The cross motor of a pipe scanner isn't watertight. It needs a sleeve that carries it, lines it up with the screw, and keeps spray out to IP65.

- Motor: 26 mm diameter, 86 long, 0.27 kg; 14 mm pilot, 3 mm high; four M3 threads on a 20 mm circle. Its front face stands 29 mm inside the housing's mouth.
- Drive housing: 34 mm bore, 34.5 mm deep, then a 30 mm bore with room for screw heads. An M4 set screw points at the axis 12 mm inside the mouth.
- End cap: 33 mm bore, 10.5 mm deep, its mouth 32 mm from the housing's. An M3 set screw points at the axis 3.5 mm inside, a quarter turn anticlockwise from the first, seen from the cap.
- Motor torque 0.25 N m, peak 0.5.
- The motor's rear end reaches into the cap. The motor is fitted from that end.
- 60 a year.

The neighbours give three diameters in a row: a 34 mm seat, an exposed middle and a 33 mm spigot, 76 mm in all. That is a turned part, from 6061, anodised. I make the middle 37 mm, so its shoulders stop both housing and cap. Seat and spigot are 34 and 10 mm long, each 0.5 mm shorter than its bore is deep, so that the shoulders touch first.

The motor drops into a 27 mm bore and is screwed to a 5 mm floor. Its 14 mm pilot hole and the 34 mm seat come from one chucking, which lines the shaft up with the screw.

An O-ring of 1.5 mm cord lies near each end, in a groove 1.25 mm deep, and is squeezed by a sixth. The first groove is cut round the solid floor. The second leaves 1.75 mm of wall.

Each set screw stands in a shallow hole, 1.3 mm deep, which keeps the can from turning or pulling out. Both holes lie on the outer side of their O-rings, so water that creeps past a set screw still doesn't reach the motor. But each O-ring slides over its set screw's tapped hole on the way in, and a sharp edge there can cut it. So I ask the designers of housing and cap to round these edges inside the bores by 0.5 mm, measured outward from the thread, which opens the holes to 5 and 4 mm there. A ring bulges about 0.25 mm into a hole as it passes, and so doesn't reach the thread. The cap's opening ends 1 mm short of the second groove. The rings are greased before they go in.

The model, in CadQuery:

```python
"""Motor can."""

import cadquery as cq

CLEAR = {3: 3.4, 4: 4.5, 5: 5.5, 6: 6.6, 8: 9}
SLIP = 0.03  # comes off a shaft that slides into its seat
GROOVE_W = 2
GROOVE_DEEP = 1.25
DRIVE_X = 350
DRIVE_L = 82
CAN_D, CAN_SEAT_D, CAN_SEAT, CAN_OUT, CAN_BORE, CAN_FLOOR, CAN_SPIGOT_D, CAN_SPIGOT = 37, 34, 34, 32, 27, 5, 33, 10
CAN_X = DRIVE_X + DRIVE_L - CAN_SEAT
CAN_SET_SCREW = 70
CAP_SET_SCREW = (3.5, 24, 0)
DIMPLE = 1.3
CAN_GROOVES = [(CAN_SEAT_D, 3), (CAN_SPIGOT_D, CAN_SEAT + CAN_OUT + 7.5)]  # the bore that each O-ring seals, and its place along the can
ARM_MOTOR_PILOT = 14
ARM_MOTOR_PCD = 20
CAN_DIMPLES = [
    ("XZ", (0, -CAN_SEAT_D / 2, DRIVE_X + CAN_SET_SCREW - CAN_X), 4.2),
    ("YZ", (CAN_SPIGOT_D / 2, 0, CAN_SEAT + CAN_OUT + CAP_SET_SCREW[0]), 3.2),
]


def make_motor_can():
    """Its floor end lies on z = 0, 34 mm inside the housing's mouth, and z runs toward the cap.
    O-rings seal it radially at both ends; inboard of each, a set screw stands in a hole and keeps it from turning or pulling out."""
    mouth = CAN_SEAT + CAN_OUT + CAN_SPIGOT
    lead = 0.3

    inner = cq.Workplane("XY").circle((CAN_SEAT_D - SLIP) / 2).extrude(CAN_SEAT).faces("<Z").chamfer(lead)
    middle = (
        cq.Workplane("XY", origin=(0, 0, CAN_SEAT))
        .circle(CAN_D / 2)
        .extrude(CAN_OUT)
        .faces("<Z or >Z")
        .chamfer(lead)
    )
    spigot = (
        cq.Workplane("XY", origin=(0, 0, CAN_SEAT + CAN_OUT))
        .circle((CAN_SPIGOT_D - SLIP) / 2)
        .extrude(CAN_SPIGOT)
        .faces(">Z")
        .chamfer(lead)
    )

    can = (
        inner.union(middle)
        .union(spigot)
        .faces(">Z")
        .workplane()
        .hole(CAN_BORE, mouth - CAN_FLOOR)
        .faces(">Z")
        .edges(cq.selectors.RadiusNthSelector(0))
        .chamfer(lead)
        .faces("<Z")
        .workplane()
        .hole(ARM_MOTOR_PILOT)
        .faces("<Z")
        .workplane()
        .polarArray(ARM_MOTOR_PCD / 2, 45, 360, 4)
        .hole(CLEAR[3])
    )

    for d, z in CAN_GROOVES:
        groove = (
            cq.Workplane("XY", origin=(0, 0, z - GROOVE_W / 2))
            .circle(CAN_D / 2)
            .circle(d / 2 - GROOVE_DEEP)
            .extrude(GROOVE_W)
        )
        can = can.cut(groove)

    for plane, point, d in CAN_DIMPLES:
        can = can.cut(cq.Workplane(plane, origin=point).circle(d / 2).extrude(-DIMPLE))
    return can


result = make_motor_can()
```
